The cover of a 220 V servo drive closes left side, top and bottom over a metal chassis. Datum: front lower left corner; x right, y back, z up. The drive is 48 x 158 x 165.

- Slides on from the front; a 2.2 thick front panel follows.
- Chassis: right-hand plate from x = 45.5, stopping 2.15 short of top and bottom as far as y = 58, nearly full height behind that. Behind y = 94.5 it fills everything right of x = 27.2.
- Chassis foot at y = 155 to 158, its left edge at x = 2.1: ledges 17 wide at z = 23.5 and 141.5, sunk from the back to y = 156.35; lugs 9.8 wide at x = 10 reach the top and bottom faces.
- M3 thread from below at (40.5, 55.5).
- The panel's arms hook at y = 11, z = 30 and 120.
- Reached through the top: twin network jack, x 9.4 to 22.7, y 22.2 to 54.8; USB socket at x = 11.3, y = 80. Both end at z = 162.3, just under the top wall.
- Live parts inside at 310 V, cabinet air at 50 °C; let heat out, keep fingers out.
- 30,000 a year.

Mains inside asks for a flame-rated insulator, and the volume for a mould: PC-ABS V0, with a 2 mm side, and a top and bottom that taper from 2.4 to 2 mm. It is drawn sideways, and slides form the vents in top and bottom.

Warm air leaves through slots at most 1.6 wide, eight rows in the side and seven each in top and bottom.

Two tabs at the rear edge, 15.8 wide and 9.5 long, are freed by slits and snap behind the foot's ledges. They bend about 0.7 mm, near 3% strain, so they suit only a few openings. One countersunk M3 below secures the case. Notches at x = 10 take the foot's lugs.

Ridges 0.95 high give the front panel's arms their hold. Round the USB slot the wall is sunk 1.5 so that a plug goes fully home.

The part in FreeCAD (millimetres):

```python
"""Case."""

import math
import FreeCAD as App
import Part
from FreeCAD import Vector

M3_CLEAR = 3.4
WIDTH, DEPTH, HEIGHT = 48, 158, 165
PANEL_T, SIDE_WALL, TOP_WALL = 2.2, 2, 2.4
CASE_FILLET = SIDE_WALL / 2  # inside, between the side and the top and bottom
NARROW_X, NARROW_Y, RIM_Y = 27, 94.5, 58  # the case gives way to the heat sink behind NARROW_Y, and to its rim behind RIM_Y
VENT_W = 1.6
SIDE_VENT_Y, SIDE_VENT_PITCH = 92.5, 6.1
SIDE_VENTS = [[(24, 64), (67, 82.5), (85.5, 101.5), (104.5, 142)], [(24, 45.5), (48.5, 82.5), (85.5, 118.5), (121.5, 142)]]
TOP_VENT_W, TOP_VENT_PITCH, REAR_VENT_X, FRONT_VENT_X = 1.5, 5.2, 5.3, 31.7
REAR_VENTS = [[(96, 112), (115.5, 122.5), (126, 134), (137, 152)], [(96, 104), (108, 123), (126.5, 141), (144.5, 152)],
              [(96, 111), (114.5, 122), (125.5, 133), (136.5, 152)], [(96, 103.5), (107, 121.5), (125, 140), (143.5, 152)]]
FRONT_VENTS = [[(19.5, 39.5), (43.5, 53), (56.5, 65.5), (69, 88.5)], [(19.5, 29.5), (33, 53), (56.5, 75.5), (79, 88.5)],
               [(19.5, 39.5), (43.5, 53), (56.5, 65.5), (69, 88.5)]]
TAB_Z, TAB_W, TAB_L, SLIT = (23.5, 141.5), 17, 9.5, 1.2
BARB = 0.6
BARB_L = 1.4
LOCATOR_X, LOCATOR_W = 10, 10
ARM_Z = (30, 120)
ARM_W = 16
RIDGE_Y = 11
RIDGE_H = 0.95
CASE_SCREW = (40.5, 55.5)
PLATE_X = 45.5
FOOT_T = 2.8
POWER_X, SPACER = 17.4, 8
CONTROL_TOP = POWER_X - SPACER
RJ45_Y = 38.5
RJ45_SIZE = (32.6, 15.8, 13.3)
USB_Y = 80
USB_SLOT = (5, 12.5)
USB_WELL = (9, 13.5, 1.5)  # the wall is moulded thinner round the slot, so that a plug goes home


def tan(degrees):
    return math.tan(math.radians(degrees))


def level(z):
    return App.Placement(Vector(0, 0, z), App.Rotation())


def across(x):
    """The drive's section at x, drawn in y and z."""
    return App.Placement(Vector(x, 0, 0), App.Rotation(Vector(1, 1, 1), 120))


def facing(y):
    """The drive's section at y, drawn in x and z; it looks to the front."""
    return App.Placement(Vector(0, y, 0), App.Rotation(Vector(1, 0, 0), 90))


def outline(corners, plane=level(0)):
    """A face from corners (x, y), or (x, y, radius) where they are round."""
    points = [Vector(c[0], c[1], 0) for c in corners]
    pieces = []
    for i, corner in enumerate(corners):
        p = points[i]
        if len(corner) > 2:
            radius = corner[2]
            a = (points[i - 1] - p).normalize()
            b = (points[(i + 1) % len(points)] - p).normalize()
            half = a.getAngle(b) / 2
            reach = radius / math.tan(half)
            middle = p + (a + b).normalize() * (radius / math.sin(half) - radius)
            pieces.append((p + a * reach, middle, p + b * reach))
        else:
            pieces.append((p,))
    edges = []
    for piece, following in zip(pieces, pieces[1:] + pieces[:1]):
        if len(piece) > 1:
            edges.append(Part.Arc(*piece).toShape())
        edges.append(Part.LineSegment(piece[-1], following[0]).toShape())
    return Part.Face(Part.Wire(edges)).transformed(plane.toMatrix())


def tapered(x, y, width, length, height, taper, plane, radius=0):
    """A block on a rectangle centred at x, y, which narrows along its height."""
    wires = []
    for h in (0, height):
        inset = abs(h) * tan(taper)
        dx, dy = width / 2 - inset, length / 2 - inset
        r = (radius - inset,) if radius else ()
        corners = [(x + i * dx, y + j * dy) + r for i, j in ((-1, -1), (1, -1), (1, 1), (-1, 1))]
        wires.append(outline(corners, level(h)).OuterWire)
    return Part.makeLoft(wires, True, True).transformed(plane.toMatrix())


def upright(x, y, z, width, length, height):
    """A box centred at x, y that stands on z."""
    return Part.makeBox(width, length, height, Vector(x - width / 2, y - length / 2, z))


def ceiling(x):
    """The height of the case's top wall, inside, at x; the bottom wall mirrors it."""
    return HEIGHT - TOP_WALL + (x - SIDE_WALL) * tan(0.52)


def mirrored(upper):
    """An outline in x and z from its upper half."""
    return upper + [(x, HEIGHT - z, *r) for x, z, *r in upper[::-1]]


case = outline(mirrored([(0, HEIGHT, 1), (WIDTH, HEIGHT), (WIDTH, ceiling(WIDTH)), (SIDE_WALL, ceiling(SIDE_WALL), CASE_FILLET)]), facing(DEPTH)).extrude(Vector(0, PANEL_T - DEPTH, 0))
case = case.cut(outline([(WIDTH, RIM_Y), (PLATE_X - 0.2, RIM_Y), (PLATE_X - 0.2, NARROW_Y, 1), (NARROW_X, NARROW_Y), (NARROW_X, DEPTH), (WIDTH, DEPTH)]).extrude(Vector(0, 0, HEIGHT)))

openings = []
for k in range(8):
    for z0, z1 in SIDE_VENTS[k % 2]:
        openings.append(Part.makeBox(SIDE_WALL, VENT_W, z1 - z0, Vector(0, SIDE_VENT_Y + k * SIDE_VENT_PITCH - VENT_W / 2, z0)))
for z in TAB_Z:
    for side in (-1, 1):
        openings.append(Part.makeBox(SIDE_WALL, TAB_L, SLIT, Vector(0, DEPTH - TAB_L, z + side * TAB_W / 2 - SLIT / 2)))
case = case.cut(Part.makeCompound(openings))

for z in (0, HEIGHT - 3):  # the bottom's vents repeat the top's
    vents = []
    for first, rows in ((REAR_VENT_X, REAR_VENTS), (FRONT_VENT_X, FRONT_VENTS)):
        for k, row in enumerate(rows):
            for y0, y1 in row:
                vents.append(upright(first + k * TOP_VENT_PITCH, (y0 + y1) / 2, z, TOP_VENT_W, y1 - y0, 3))
    vents = Part.makeCompound(vents)
    if not z:
        vents = vents.cut(upright(*CASE_SCREW, z, 12, 12, 3))
    case = case.cut(vents)
    case = case.cut(upright(LOCATOR_X, DEPTH, z, LOCATOR_W, 2 * (FOOT_T + 0.7), 3))

case = case.cut(upright(CONTROL_TOP + RJ45_SIZE[2] / 2, RJ45_Y, HEIGHT - 3, RJ45_SIZE[2] + 0.8, RJ45_SIZE[0] + 0.4, 3))
case = case.cut(upright(CONTROL_TOP + 1.9, USB_Y, HEIGHT - 3, *USB_SLOT, 3))
case = case.cut(tapered(CONTROL_TOP + 1.9, USB_Y, *USB_WELL[:2], -USB_WELL[2], 5, level(HEIGHT), 1))

for z in TAB_Z:  # barbs behind the heat sink's foot
    barb = outline([(SIDE_WALL, DEPTH - BARB_L), (SIDE_WALL + 0.2 + BARB, DEPTH - BARB_L), (SIDE_WALL + 0.2 + BARB, DEPTH - BARB_L + 0.3), (SIDE_WALL, DEPTH)], level(z - TAB_W / 2 + 1.5))
    case = case.fuse(barb.extrude(Vector(0, 0, TAB_W - 3)))
for z in ARM_Z:  # ridges for the front panel's arms
    case = case.fuse(tapered(RIDGE_Y - 1.25, z, 2.5, ARM_W + 2, RIDGE_H, 8, across(SIDE_WALL)))

screw = Vector(*CASE_SCREW, 0)
case = case.cut(Part.makeCylinder(M3_CLEAR / 2, 4, screw))
case = case.cut(Part.makeCone(3.4, M3_CLEAR / 2, 3.4 - M3_CLEAR / 2, screw))

result = case.removeSplitter()
Part.show(result)
```
